- Carries a carbide insert into bores from 28 mm on a lathe; 3,000 a year.
- Datum: shank axis. Tip at centre height, 13 mm off the axis, 200 mm from the rear end.
- Sleeve: 20 H7, with screws on flats 18 mm apart.
- Insert: 55° rhombus, inscribed circle 9.525, thickness 4.76, leaning 17° toward the tip's side and 6° forward; leading edge at 93°.
- Lock pin: M5, through the insert's hole and square to it; its 5.9 mm collar must be tipped toward the insert's idle corner.
- Clamp: axis 13.2 mm behind the insert's centre, in a direction 17° off the shank's, away from the tip's side; 6.6 mm barrel reaching 4.5 mm below the insert's top; heel pressing 770 MPa at 0.4 mm below it.
- Clamp screw: M5 right-hand, ending 12.8 mm below the insert's top.
- Tip load: 600 N down, 250 N back, 150 N inward; sag under 0.1 mm at 80 mm overhang.
- Wet with emulsion.

The heel's 770 MPa and the insert's bare seat call for hard steel, so the body is cut from 42CrMo4 bar already at 40 to 45 HRC. It is turned, ground to 19.99 mm between centres, then milled. Oiled blackening slows rust from the emulsion.

At 80 mm overhang the solid section sags 0.07 mm, and twist adds about 0.01 mm.

The neck is 19.5 mm across. Only under the tip does the head flare, to 12.25 mm from the axis, because the seat has to reach past the neck there.

Two walls at 55° stop the insert. A 5 mm relief clears its idle corner, and an undercut 0.6 mm high clears its lower edges. The pin's hole opens into a 140° cone set 0.2 mm toward that corner, so the collar bears on one side and tips.

A 6.8 mm counterbore guides the clamp's barrel with 0.2 mm play. Both tapped holes run through to the lower flat, so chips and taps have a way out.

The part in build123d (millimetres):

```python
"""Body."""

from math import radians, sin, tan
from build123d import *

def polar(length, angle):
    return Vector(length, 0).rotate(Axis.Z, angle)


LENGTH, SHANK_D, END_CHAMFER = 200, 20, 1
SHANK_PLAY = 0.01  # the middle of h7, to slide into a 20 H7 sleeve
OVER_FLATS = 18  # from the lower flat to the upper one
NECK_D, NECK_L, STEP_L = 19.5, 33.5, 0.4
FLARE_D, FLARE_L, FLARE_TAPER = 24.5, 5.3, 3.8  # on the tip's side only, where it carries the seat past the neck
CHIN_ANGLE = 20  # the flare's underside rises from the neck at a tangent
CENTRE_D, CENTRE_PILOT_D, CENTRE_DEPTH = 4.25, 2, 4.5  # centre hole DIN 332 A 2 x 4.25
INSERT_IC, INSERT_T, INSERT_HOLE, NOSE_R, CORNER = 9.525, 4.76, 3.81, 0.4, 55
SIN_HALF = sin(radians(CORNER / 2))
TIP_OFFSET, SIDE_LEAN, FRONT_LEAN, APPROACH = 13, 17, 6, 93
SEAT = Plane(Location((0, -TIP_OFFSET, 0), (SIDE_LEAN, -FRONT_LEAN, 0)))
FRONT_EDGE = 180 - APPROACH
DIAGONAL, SIDE_EDGE = FRONT_EDGE - CORNER / 2, FRONT_EDGE - CORNER
INSERT_AT = Vector(NOSE_R, NOSE_R) + polar((INSERT_IC / 2 - NOSE_R) / SIN_HALF, DIAGONAL)
FRONT_X = 0.5
FRONT = Plane((FRONT_X, -TIP_OFFSET, 0), z_dir=polar(1, FRONT_EDGE - 90))
DECK, FLOOR = -0.4, -INSERT_T
RAMP_R, RAMP_Y, RAMP_STEPS, RAMP_RUN, RAMP_RISE = 25, 9.5, 16, 0.35, 0.2
SETBACK, BLUNT, FRONT_L, CUT_OFF_ANGLE, EDGE_BREAK = 0.25, 0.5, 18, 40, 0.2
FLANK_L, HOLLOW_R, HOLLOW_ANGLE, RUN_OUT, RUN_IN = 11.2, 4.5, -25, 10, 3
APEX = INSERT_AT - polar((INSERT_IC / 2 - SETBACK) / SIN_HALF, DIAGONAL)
BEAK, HOLLOW, FRONT_CORNER = APEX + polar(BLUNT, SIDE_EDGE), APEX + polar(FLANK_L, SIDE_EDGE), APEX + polar(FRONT_L, FRONT_EDGE)
HEAD_OUTLINE = [HOLLOW + polar(RUN_OUT, HOLLOW_ANGLE), HOLLOW, BEAK, BEAK + polar(RUN_IN, DIAGONAL + 90),
                FRONT_CORNER - polar(RUN_IN, CUT_OFF_ANGLE), FRONT_CORNER + polar(RUN_OUT, CUT_OFF_ANGLE)]
POCKET_CORNER = INSERT_AT + polar(INSERT_IC / 2 / SIN_HALF, DIAGONAL)
RELIEF_W, RELIEF_L = 5, 8.5
FOOT_DEPTH, FOOT_H, FOOT_R = 0.3, 0.6, 3  # undercut at the foot of the walls, for the insert's lower edges
FOOT_CORNER = POCKET_CORNER + polar(FOOT_DEPTH / SIN_HALF, DIAGONAL)
THREAD_D = 5
DRILL_POINT, EXIT_D = 140, 6  # the cones in the head are drill points; both threads end in a countersink below
CONE_SLOPE = 1 / tan(radians(DRILL_POINT / 2))
PIN_HEAD_D = 3.65
MOUTH_D = 6.5
MOUTH_DEPTH = 1.8
CONE_OFFSET = 0.2
PIN_AT = INSERT_AT + polar((INSERT_HOLE - PIN_HEAD_D) / 2, DIAGONAL)
CONE_AT = PIN_AT + polar(CONE_OFFSET, DIAGONAL)
CLAMP_DISTANCE, CLAMP_ANGLE = 13.2, 17
CLAMP_AT = INSERT_AT + polar(CLAMP_DISTANCE, CLAMP_ANGLE)
GUIDE_D = 6.8
GUIDE_FLOOR = -6


def between_walls(corner):
    return [corner, corner - polar(FLARE_D, SIDE_EDGE), corner - polar(FLARE_D, FRONT_EDGE)]


def drilled(d):
    """A blind hole whose full diameter ends at z = 0."""
    with BuildPart() as room:
        with BuildSketch(Plane.XZ):
            Polygon((0, -d / 2 * CONE_SLOPE), (d / 2, 0), (d / 2, SHANK_D), (0, SHANK_D), align=None)
        revolve(axis=Axis.Z)
    return room.part


def hole_exits():
    """Where the two threads come out of the lower flat."""
    return [Axis(SEAT.from_local_coords(at), SEAT.z_dir).intersect(Plane.XY.offset(-OVER_FLATS / 2)) for at in (PIN_AT, CLAMP_AT)]


shank, neck, pilot = (SHANK_D - SHANK_PLAY) / 2, NECK_D / 2, CENTRE_PILOT_D / 2
with BuildPart() as body:
    # The flare. Below and behind, the head is no larger than the neck: room for chips, and to back off in a 25 mm bore.
    with BuildSketch():
        Polygon((0, 0), (FLARE_L, 0), (FLARE_L, neck), (FLARE_L - FLARE_TAPER, FLARE_D / 2), (0, FLARE_D / 2), align=None)
    revolve(axis=Axis.X)
    with BuildSketch(Plane.YZ):
        Rectangle(FLARE_D, NECK_D, rotation=-CHIN_ANGLE, align=(Align.MAX, Align.CENTER))
    extrude(amount=FLARE_L, mode=Mode.INTERSECT)
    # Neck and shank
    with BuildSketch():
        Polygon((0, 0), (LENGTH - CENTRE_DEPTH - pilot * CONE_SLOPE, 0), (LENGTH - CENTRE_DEPTH, pilot),
                (LENGTH - (CENTRE_D / 2 - pilot) / tan(radians(30)), pilot), (LENGTH, CENTRE_D / 2), (LENGTH, shank - END_CHAMFER),
                (LENGTH - END_CHAMFER, shank), (NECK_L + STEP_L, shank), (NECK_L, neck), (0, neck), align=None)
    revolve(axis=Axis.X)
    Box(3 * LENGTH, 2 * FLARE_D, OVER_FLATS, mode=Mode.INTERSECT)
    split(bisect_by=FRONT)
    # Hollow flank, blunt beak and cut-off corner; all three stand square to the seat
    with BuildSketch(SEAT) as plan:
        Polygon(*HEAD_OUTLINE, (2 * LENGTH, 2 * FLARE_D), (2 * LENGTH, -FLARE_D), align=None)
        fillet(plan.vertices().sort_by_distance(HOLLOW)[0], HOLLOW_R)
    extrude(amount=2 * FLARE_D, both=True, mode=Mode.INTERSECT)
    outside = body.part.shell()
    # Deck, and the stepped ramp up to the flat
    for step in range(RAMP_STEPS):
        with BuildSketch(SEAT.offset(DECK + step * RAMP_RISE)), Locations((step * RAMP_RUN, RAMP_Y)):
            Circle(RAMP_R)
        extrude(amount=FLARE_D, mode=Mode.SUBTRACT)
    # Pocket for an ISO 1832 DNMG 11 insert, with a relief round the idle corner
    with BuildSketch(SEAT.offset(FLOOR)):
        Polygon(*between_walls(POCKET_CORNER), align=None)
        with Locations(INSERT_AT):
            SlotCenterToCenter(2 * RELIEF_L, RELIEF_W, rotation=DIAGONAL)
    extrude(amount=INSERT_T, mode=Mode.SUBTRACT)
    with BuildSketch(SEAT.offset(FLOOR)) as foot:
        Polygon(*between_walls(FOOT_CORNER), align=None)
        fillet(foot.vertices().sort_by_distance(FOOT_CORNER)[0], FOOT_R)
    extrude(amount=FOOT_H, mode=Mode.SUBTRACT)
    # Broken edges round the seat and the deck
    for spot in (INSERT_AT + (0, 0, FLOOR), CLAMP_AT + (0, 0, DECK)):
        top = body.faces().sort_by_distance(SEAT.from_local_coords(spot))[0]
        chamfer([e for e in top.edges() if e.geom_type != GeomType.ELLIPSE and outside.distance_to(e @ 0.5) < 0.001], EDGE_BREAK)
    with Locations(SEAT), Locations(PIN_AT, CLAMP_AT):
        Hole(THREAD_D / 2)  # tapped through
    with Locations(*hole_exits()):
        Cone(EXIT_D / 2, 0, EXIT_D / 2, align=(Align.CENTER, Align.CENTER, Align.MIN), mode=Mode.SUBTRACT)
    with Locations(SEAT.offset(GUIDE_FLOOR)), Locations(CLAMP_AT):
        add(drilled(GUIDE_D), mode=Mode.SUBTRACT)
    with Locations(SEAT.offset(FLOOR - MOUTH_DEPTH)), Locations(CONE_AT):
        add(drilled(MOUTH_D), mode=Mode.SUBTRACT)

result = body.part
```
